A mains wire, solid from 0.5 to 2.5 mm² (0.8 to 1.78 mm thick), is to be pinched against a metal jaw and held against a pull of 20 N for the thinnest and 50 N for the thickest. The spring stands inside a U-shaped bar in a pocket 9.2 mm wide: with x = 0 at the bar's back leg and z = 0 at the shelf below, the jaw's inner face is at x = 9.6, the bar's bridge is at z = 16.6, and the wire comes up along the jaw. Two prongs, 1.9 mm wide and 5 mm apart, start at x = 9.4, z = 10 and push the spring 2.5 mm back to open the clamp, with no more than 60 N from a thumb, many times over; a year's output takes 60,000.

The wire enters upward, so a leg that leans 28° toward the jaw and points up wedges tighter when the wire is pulled down. Its sheared tip bites the copper. For that reason the part is stamped and bent from spring-hard 301 strip and left untumbled.

The strip is 0.5 mm thick and 8.8 mm wide, so both prongs meet it. The loop's inner radius is 2 mm, four thicknesses.

The back leg touches the bar only at the loop and at its upper end. Between them it is bowed about 0.7 mm off, so it bends too and shares the strain. It is formed 2.5° wider than it sits, for preload.

I estimate 15 to 26 N on the wire and 1240 MPa at full opening. Full-hard 301 yields from about 965 MPa and would take a set, so the strip must have at least 1500 MPa tensile strength and be bent across its grain. Even then 1240 MPa is close to the strip's limit. Friction alone won't reach the required hold, so the bite must be proved on samples.

CAD program (FreeCAD, mm):

```python
"""Clamp spring, drawn as it sits in the bar, not as it is formed. The bar's back leg is at x = 3.2 here, and the shelf at z = 29.5."""

from math import cos, radians, sin, tan
import FreeCAD as App
import Part
from FreeCAD import Vector

PLATE = 2.4
WALL = 1.7
WEB = 1.4
SILL_Z = 24
FLOOR_Z = SILL_Z + WALL
RUNNER_H = 2.4
SHELF_Z = FLOOR_Z + RUNNER_H + WEB
BAR_T = 0.8
BAR_W = 8.8
BAR_X = 12.8
BAR_TOP = 46.9
SPRING_T = 0.5
SPRING_R = 2
SPRING_LEAN = 28
SPRING_BOW, KINK_Z = 8, 37  # its back leg stands off the bar between loop and tail, and so bends over its whole length
LOOP_X, LOOP_Z = PLATE + BAR_T + SPRING_T + SPRING_R, SHELF_Z + SPRING_T + SPRING_R


def step(point, length, angle):
    return point[0] + length * cos(radians(angle)), point[1] + length * sin(radians(angle))


def spring_line():
    lean, radius = radians(SPRING_LEAN), SPRING_R + SPRING_T / 2
    half = (SPRING_LEAN - SPRING_BOW) / 2
    apex = step((LOOP_X, LOOP_Z), radius / sin(radians(half)), 270 - SPRING_BOW - half)
    kink = step(apex, (KINK_Z - apex[1]) / cos(radians(SPRING_BOW)), 90 - SPRING_BOW)
    leg = (BAR_X - SPRING_T / 2 * cos(lean) - apex[0]) / sin(lean)
    return [(LOOP_X - radius, BAR_TOP - 2 * BAR_T), kink, apex, step(apex, leg, 90 - SPRING_LEAN)]


def normal(direction):
    return Vector(-direction.z, 0, direction.x)


def bend(before, corner, after, radius):
    """Start, middle and end of the arc that rounds a corner, each with its normal."""
    d1 = (corner - before).normalize()
    d2 = (after - corner).normalize()
    half = d1.getAngle(d2) / 2
    setback = radius * tan(half)
    middle = corner + (d2 - d1).normalize() * (radius / cos(half) - radius)
    return [
        (corner - d1 * setback, normal(d1)),
        (middle, (normal(d1) + normal(d2)).normalize()),
        (corner + d2 * setback, normal(d2)),
    ]


def side(stations, offset):
    """Edges that run beside the centre line: leg, bend, leg, bend, leg."""
    p = [point + n * offset for point, n in stations]
    return [
        Part.LineSegment(p[0], p[1]).toShape(),
        Part.Arc(p[1], p[2], p[3]).toShape(),
        Part.LineSegment(p[3], p[4]).toShape(),
        Part.Arc(p[4], p[5], p[6]).toShape(),
        Part.LineSegment(p[6], p[7]).toShape(),
    ], p[0], p[-1]


thick = SPRING_T
radius = SPRING_R
width = BAR_W
corners = [Vector(x, -width / 2, z) for x, z in spring_line()]
start, kink, apex, end = corners

stations = [(start, normal((kink - start).normalize()))]
stations += bend(start, kink, apex, radius + thick / 2)
stations += bend(kink, apex, end, radius + thick / 2)
stations += [(end, normal((end - apex).normalize()))]

left, left_start, left_end = side(stations, thick / 2)
right, right_start, right_end = side(stations, -thick / 2)
outline = Part.Wire(
    left
    + [Part.LineSegment(left_end, right_end).toShape()]
    + right[::-1]
    + [Part.LineSegment(right_start, left_start).toShape()]
)
strip = Part.Face(outline).extrude(Vector(0, width, 0))

result = strip
Part.show(result)
```
